The forearm of a painting robot joins the elbow housing to the wrist and encloses the wrist's drive shafts. Zero is the shaft axis at the housing's face; x runs forward.

- Housing: 72 H7 bore, 11 mm deep; M6 clearance holes at ±34, ±34 mm.
- Wrist: its 72 mm spigot enters 25 mm from x = 338. M5 threads on an 88 mm circle at 30, 90, 150, 235, 270 and 305°. A 2 mm O-ring seals there.
- Inside: a turning 30 mm tube, with a 46 mm collar at x = 298 to 307. An 8 mm air pipe, glued into the forearm, starts 22 mm left and 37.5 mm up and ends at x = 260.
- On top: a valve plate 61 mm above the axis, with M6 screws at x = 60, 182 and 285.
- Right side: an 18 mm inspection hole at x = 308, 9 mm below the axis, under a 34 mm square lid. The lid's middle is at x = 311, 10 mm below the axis; its four M3 screws stand on a 25 mm square.

A crash bends the root with about 1,500 N m. Solvent vapour outside, 50 mbar inside. 300 a year.

A closed box about 100 mm square takes the bending easily: with a section modulus near 60,000 mm³ where its sides are thinnest, 1,500 N m gives about 25 MPa. So casting sets the walls, not strength. I sand cast it in A356 round one inner core, which is held at the two open ends.

The hollow is 76 mm wide and 88 mm high along most of its length and clears the collar and pipe. Flat sides would be 12 mm thick, so I sink both flanks to leave 6 mm and save weight.

At the rear, a 71.94 mm spigot, 5 mm long, centres the casting and four M6 threads hold it. At the front, a 72 H7 bore, 30 mm deep, takes the wrist, with an O-ring groove at its mouth. The six wrist screws sit in pockets cast into the outside, with 8 mm of metal under their heads. The pattern draws sideways and can't free these pockets, so each takes a small core of its own.

Three round bosses carry the valve plate. A raised, faced pad on the right takes the lid and its seal.

CAD program (FreeCAD, mm):

```python
"""Forearm. X runs forward, Y left and Z up from the elbow's axis; the brief's zero is at (140, 0, 125)."""

import math
import FreeCAD as App
import Part
from FreeCAD import Vector


def circle_of(across, angles, centre=(0, 0)):
    """Points on a bolt circle, one at each angle given."""
    return [(centre[0] + across / 2 * math.cos(math.radians(a)), centre[1] + across / 2 * math.sin(math.radians(a))) for a in angles]


def corners(u0, u1, v0, v1, inset=0):
    return [(u0 + inset, v0 + inset), (u1 - inset, v0 + inset), (u1 - inset, v1 - inset), (u0 + inset, v1 - inset)]


def oblong(u0, u1, v0, v1, radius):
    return [(u, v, radius) for u, v in corners(u0, u1, v0, v1, radius)]


FORE = (0, 125)  # the forearm's axis, above the elbow
CENTRE = (0, 0)
STOCK = 2  # on cast faces that are machined
DRAFT = math.tan(math.radians(1.2))
FOAM_SEAT = 1
LEAD_IN = 0.5
SLIP = 0.03
CLEARANCE = {3: 3.4, 4: 4.5, 5: 5.5, 6: 6.6, 8: 9}
PITCH = {3: 0.5, 4: 0.7, 5: 0.8, 6: 1, 8: 1.25, 10: 1, 12: 1, 20: 1, 25: 1, 28: 1, 45: 1.5, 58: 1.5}
HOUSING_FRONT = 140
FORE_ROWS = [(HOUSING_FRONT - STOCK, 50, 16), (380, 51, 16), (418, 55, 16), (480, 50.5, 44)]  # x, half the width, corner radius
FORE_END = 478
CHIN_ROWS = [(372, -38, 44, 76), (428, -34, 53, 66), (FORE_END + STOCK, -12, 46, 72.5)]  # the flat facets under its front end: x, right, left, underside
FORE_SCREWS = corners(-34, 34, FORE[1] - 34, FORE[1] + 34)
RING_ANGLES, RING_CIRCLE, RING_CUP = (30, 90, 150, 235, 270, 305), 88, 72
PEEP, PEEP_Y = (434, 468, 98, 132), -55.5
PEEP_AT = (448, 116)
PEEP_HOLE = 18
PEEP_SEAT = 24
PIPE_AT = (22, FORE[1] + 37.5)
PIPE = 8
VALVE_BOSSES, VALVE_SEAT = [(200, 0), (322, 0), (425, 0)], 186
O_RING_SQUEEZED = 1.65
O_RING_GROOVE = 2.6


def point(side, at, level):
    return Vector(*{"X": (level, at[0], at[1]), "Y": (at[0], level, at[1]), "Z": (at[0], at[1], level)}[side])


def belt_arcs(circles, inset=0):
    """Centre, radius and the two end angles of each arc of an outline."""
    leave = [math.atan2(b[1] - a[1], b[0] - a[0]) - math.acos((a[2] - b[2]) / math.dist(a[:2], b[:2])) for a, b in zip(circles, circles[1:] + circles[:1])]
    return [(c[:2], c[2] - inset, leave[k - 1], leave[k - 1] + (leave[k] - leave[k - 1]) % math.tau) for k, c in enumerate(circles)]


def belt(side, level, circles, inset=0):
    arcs = [[point(side, (c[0] + r * math.cos(a), c[1] + r * math.sin(a)), level) for a in (a0, (a0 + a1) / 2, a1)]
            for c, r, a0, a1 in belt_arcs(circles, inset)]
    edges = []
    for arc, then in zip(arcs, arcs[1:] + arcs[:1]):
        edges += [Part.Arc(*arc).toShape(), Part.makeLine(arc[2], then[0])]
    return Part.Wire(edges)


def lofted(side, sections):
    """A body through sections (level, outline, inset)."""
    return Part.makeLoft([belt(side, level, outline, inset) for level, outline, inset in sections], True, True)


def prism(side, outline, start, end):
    return Part.Face(belt(side, start, outline)).extrude(point(side, CENTRE, end - start))


def drafted(side, outline, start, end, inset=0):
    """A prism that narrows from start to end."""
    return lofted(side, [(start, outline, inset), (end, outline, inset + DRAFT * abs(end - start))])


def rods(side, d, start, end, at=(CENTRE,)):
    return [Part.makeCylinder(d / 2, abs(end - start), point(side, p, min(start, end)), point(side, CENTRE, 1)) for p in at]


def spun(side, rows, top, bottom, at):
    """A round body from rows of (diameter, z), with z running from bottom to top."""
    section = Part.Face(Part.makePolygon([Vector(d / 2, 0, z) for d, z in rows + rows[:1]]))
    body = section.revolve(Vector(0, 0, 0), Vector(0, 0, 1), 360)
    body.Placement = App.Placement(point(side, at, bottom), App.Rotation(Vector(0, 0, 1), point(side, CENTRE, top - bottom)))
    return body


def bore(side, d, top, bottom, at):
    """An H7 seat with its lead-in."""
    depth = abs(top - bottom)
    return [spun(side, [(0, 0), (d, 0), (d, depth - LEAD_IN), (d + 2 * LEAD_IN, depth), (0, depth)], top, bottom, at)]


def spigot(side, d, top, bottom, at, cleared):
    depth = abs(top - bottom)
    return [spun(side, [(d, 0), (cleared, 0), (cleared, depth), (d - 2 * LEAD_IN, depth), (d, depth - LEAD_IN)], top, bottom, at)]


def clear(side, size, top, bottom, at):
    return rods(side, CLEARANCE[size], top, bottom, at)


def tap(side, size, top, bottom, at):
    """Threaded holes, with the pilot drill going on past the thread."""
    depth = abs(top - bottom)
    core, past = round(size - PITCH[size], 2), 2.5 * PITCH[size]
    rows = [(0, -past), (core, -past), (core, 0), (size, 0), (size, depth), (0, depth)]
    return [spun(side, rows, top, bottom, p) for p in at]


def grown(outline, by):
    return [(u, v, r + by) for u, v, r in outline]


def fore_section(half, corner):
    """Highest and lowest at the parting, for draft."""
    reach = half - corner
    crown = reach * (1 + DRAFT)
    return [(y, FORE[1] + z, corner) for y, z in ((-reach, -reach), (0, -crown), (reach, -reach), (reach, reach), (0, crown), (-reach, reach))]


RING_SCREWS = circle_of(RING_CIRCLE, RING_ANGLES, FORE)
RING_SCREW_SEAT = FORE_END - 8
FORE_SPIGOT = HOUSING_FRONT - 5


def chin_section(right, left, under):
    return [(right + 5, under + 5 - right * DRAFT, 5), (0, under + 5, 5), (left - 5, under + 5 + left * DRAFT, 5), (left - 5, FORE[1], 5), (right + 5, FORE[1], 5)]


def forearm_skin():
    skin = lofted("X", [(x, fore_section(half, corner), 0) for x, half, corner in FORE_ROWS])
    skin = skin.fuse(lofted("X", [(x, chin_section(*row), 0) for x, *row in CHIN_ROWS])).removeSplitter()
    for side in (-1, 1):
        skin = skin.cut(lofted("Y", [(side * 44, oblong(166, 362, 50, 144, 4), 0), (side * 53, oblong(150, 386, 40, 162, 4), 0)]))
    for p, a in zip(RING_SCREWS, RING_ANGLES):
        skin = skin.cut(prism("X", [(*p, 5), (*circle_of(50, [a], p)[0], 9)], RING_SCREW_SEAT - 33, RING_SCREW_SEAT))
    skin = skin.fuse(drafted("Y", oblong(*PEEP, 4), -30, PEEP_Y - STOCK, -0.6))
    for rod in rods("Z", 22, FORE[1] + 45, VALVE_SEAT + STOCK, VALVE_BOSSES):
        skin = skin.fuse(rod)
    for rod in rods("X", RING_CUP + 2 * STOCK, FORE_SPIGOT - STOCK, HOUSING_FRONT, [FORE]):
        skin = skin.fuse(rod)
    return skin.removeSplitter()


def forearm_room():
    room = lofted("X", [(x, oblong(-y, y, FORE[1] - z, FORE[1] + z, r), 0) for x, y, z, r in ((156, 38, 44, 11), (366, 38, 44.5, 11), (392, 45, 45, 11), (408, 47, 47, 12), (428, 37, 37, 33))])
    for rod in rods("X", 65, FORE_SPIGOT - 10, 170, [FORE]) + rods("X", RING_CUP - 2 * STOCK, 418, FORE_END + 10, [FORE]):
        room = room.fuse(rod)
    return room.removeSplitter()


FOREARM_CUTS = [
    # top
    prism("Z", [(*VALVE_BOSSES[0], 14), (*VALVE_BOSSES[-1], 14)], VALVE_SEAT, VALVE_SEAT + STOCK),
    *tap("Z", 6, VALVE_SEAT, VALVE_SEAT - 8, VALVE_BOSSES),
    # rear
    *rods("X", RING_CUP + 8, FORE_SPIGOT - STOCK, FORE_SPIGOT, [FORE]),
    *spigot("X", RING_CUP - 2 * SLIP, FORE_SPIGOT, HOUSING_FRONT, FORE, 134),
    *tap("X", 6, HOUSING_FRONT, HOUSING_FRONT + 12, FORE_SCREWS),
    *rods("X", PIPE + 0.1, HOUSING_FRONT, HOUSING_FRONT + 17, [PIPE_AT]),
    # front
    *rods("X", 2 * 72, FORE_END + STOCK, FORE_END, [FORE]),
    *bore("X", RING_CUP, FORE_END, FORE_END - 30, FORE),
    *bore("X", RING_CUP + 2 * O_RING_SQUEEZED, FORE_END, FORE_END - O_RING_GROOVE, FORE),
    *clear("X", 5, FORE_END, RING_SCREW_SEAT, RING_SCREWS),
    # right
    prism("Y", grown(oblong(*PEEP, 7), 4), PEEP_Y, PEEP_Y - STOCK),
    *rods("Y", PEEP_SEAT, PEEP_Y, PEEP_Y + FOAM_SEAT, [PEEP_AT]),
    *rods("Y", PEEP_HOLE, PEEP_Y + FOAM_SEAT, -26, [PEEP_AT]),
    *tap("Y", 3, PEEP_Y, PEEP_Y + 7, corners(*PEEP, 4.5)),
]
skin = forearm_skin()
room = forearm_room()

piece = skin.cut(room)
for tool in FOREARM_CUTS:
    piece = piece.cut(tool)

result = piece.removeSplitter()
Part.show(result)
```
